- Secures a glove's wrist strap. The wearer has one good hand, which pulls the strap's free end to tighten it and must also be able to let it go.
- Strap: woven nylon, 30 mm wide and 1 mm thick. It pulls with up to 30 N, nearly along the buckle's length, and must hold at any length.
- Anchor: a loop of the same webbing, sewn to the wrist, holds the buckle.
- The buckle stands clear of the wrist and rises by 14° toward its anchor.
- Used at home, several times a day, beside cloth and skin.
- Yearly need: 20,000.

Holding at any length and letting go with one hand calls for a ladder lock, which lets the strap run when its low end is lifted. The strap passes under a pinch rib, round a lock bar and back under the rib, where the loaded strand presses it. A harder pull grips harder.

Slots of 32 mm take the 30 mm webbing. Lock and anchor bars are 4 mm thick. Two strands load the lock bar with at most 60 N: 60 × 32 / 8 = 240 N mm gives 38 MPa, which acetal stands. Ridges 0.3 mm high on rib and lock bar bite into the weave.

The rim is 57 mm long and reaches 20 mm past the rib on the low side, which gives a finger its lever. Its ends are round and its inner and outer edges are rounded for the skin. Moulding suits the volume; the tool parts through the bars, with 1.5° draft on the rim.

The part in FreeCAD (millimetres):

```python
"""Buckle. A ladder lock: pinch rib, lock bar and anchor bar in a bowed, round-nosed rim. Lifting the rim's low end lets the strap run."""

import math

import FreeCAD as App
import Part
from FreeCAD import Vector

STRAP_W = 30
BUCKLE_L, BUCKLE_LIFT, BUCKLE_WALL, BUCKLE_R = 37, 20, 2.2, 16  # from the pinch rib to its nose, and to the end that is lifted
BUCKLE_NOSE, BUCKLE_WAIST, BUCKLE_END = (-10, 4), (-4, 7), (-4, 2)  # its rim below and above the bars
BUCKLE_SLOT, BAR_D, RIB_D, TOOTH = STRAP_W + 2, 4, 4.2, 0.3
LOCK_X, ANCHOR_X, RIB_DROP = 5.6, 13.5, 7  # the two bars, from the pinch rib; how far the rib reaches below them
DRAFT = 1.5

stations = [(-BUCKLE_LIFT - 1, BUCKLE_END), ((BUCKLE_L - BUCKLE_LIFT) / 2, BUCKLE_WAIST), (BUCKLE_L + 1, BUCKLE_NOSE)]


def rounded_rectangle(length, width, radius, z):
    x, y = length / 2 - radius, width / 2 - radius
    corners = [(x, y), (-x, y), (-x, -y), (x, -y)]
    arcs = [
        Part.makeCircle(radius, Vector(stations[1][0] + cx, cy, z), Vector(0, 0, 1), 90 * i, 90 * i + 90)
        for i, (cx, cy) in enumerate(corners)
    ]
    edges = []
    for i, arc in enumerate(arcs):
        edges += [Part.makeLine(arcs[i - 1].Vertexes[-1].Point, arc.Vertexes[0].Point), arc]
    return Part.Wire(edges)


def drafted_block(length, width, radius, taper):
    """Widest or narrowest at z = 0, with the same draft above and below."""
    inset = BUCKLE_R * math.tan(math.radians(taper))
    sections = [
        rounded_rectangle(length - 2 * d, width - 2 * d, radius - d, z)
        for z, d in ((-BUCKLE_R, inset), (0, 0), (BUCKLE_R, inset))
    ]
    return Part.makeLoft(sections, True, True)


outer = drafted_block(BUCKLE_L + BUCKLE_LIFT, BUCKLE_SLOT + 2 * BUCKLE_WALL, BUCKLE_R, DRAFT)
inner = drafted_block(BUCKLE_L + BUCKLE_LIFT - 2 * BUCKLE_WALL, BUCKLE_SLOT, BUCKLE_R - BUCKLE_WALL, -DRAFT)

lower, upper = [[Vector(x, -BUCKLE_SLOT, rim[k]) for x, rim in stations] for k in (0, 1)]
side = Part.Wire([
    Part.Arc(*lower).toShape(),
    Part.makeLine(lower[2], upper[2]),
    Part.Arc(*reversed(upper)).toShape(),
    Part.makeLine(upper[0], lower[0]),
])
band = Part.Face(side).extrude(Vector(0, 2 * BUCKLE_SLOT, 0))
body = outer.cut(inner).common(band)
body = body.makeFillet(BUCKLE_WALL / 3, [edge for face in body.Faces if len(face.Wires) > 1 for edge in face.Edges])

bar_l = BUCKLE_SLOT + BUCKLE_WALL
bar_r, rib_r = BAR_D / 2, RIB_D / 2


def point(x, z):
    return Vector(x, -bar_l / 2, z)


# ridges that bite into the weave
tip = bar_r + TOOTH
tooth_x = (tip - math.sqrt(2 * bar_r**2 - tip**2)) / 2  # where the ridge's 45 degree flanks leave the bar
tooth_z = tip - tooth_x
diagonal = bar_r * math.sqrt(0.5)

rib = Part.Wire([
    Part.Arc(point(-rib_r, 0), point(0, rib_r), point(rib_r, 0)).toShape(),
    Part.makeLine(point(rib_r, 0), point(bar_r, -RIB_DROP)),
    Part.Arc(point(bar_r, -RIB_DROP), point(diagonal, -RIB_DROP - diagonal), point(tooth_x, -RIB_DROP - tooth_z)).toShape(),
    Part.makeLine(point(tooth_x, -RIB_DROP - tooth_z), point(0, -RIB_DROP - tip)),
    Part.makeLine(point(0, -RIB_DROP - tip), point(-tooth_x, -RIB_DROP - tooth_z)),
    Part.Arc(point(-tooth_x, -RIB_DROP - tooth_z), point(-diagonal, -RIB_DROP - diagonal), point(-bar_r, -RIB_DROP)).toShape(),
    Part.makeLine(point(-bar_r, -RIB_DROP), point(-rib_r, 0)),
])
lock = Part.Wire([
    Part.Arc(point(LOCK_X + tooth_x, tooth_z), point(LOCK_X, -bar_r), point(LOCK_X - tooth_x, tooth_z)).toShape(),
    Part.makeLine(point(LOCK_X - tooth_x, tooth_z), point(LOCK_X, tip)),
    Part.makeLine(point(LOCK_X, tip), point(LOCK_X + tooth_x, tooth_z)),
])
bars = [Part.Face(wire).extrude(Vector(0, bar_l, 0)) for wire in (rib, lock)]
bars.append(Part.makeCylinder(bar_r, bar_l, point(ANCHOR_X, 0), Vector(0, 1, 0)))

result = body.multiFuse(bars)
Part.show(result)
```
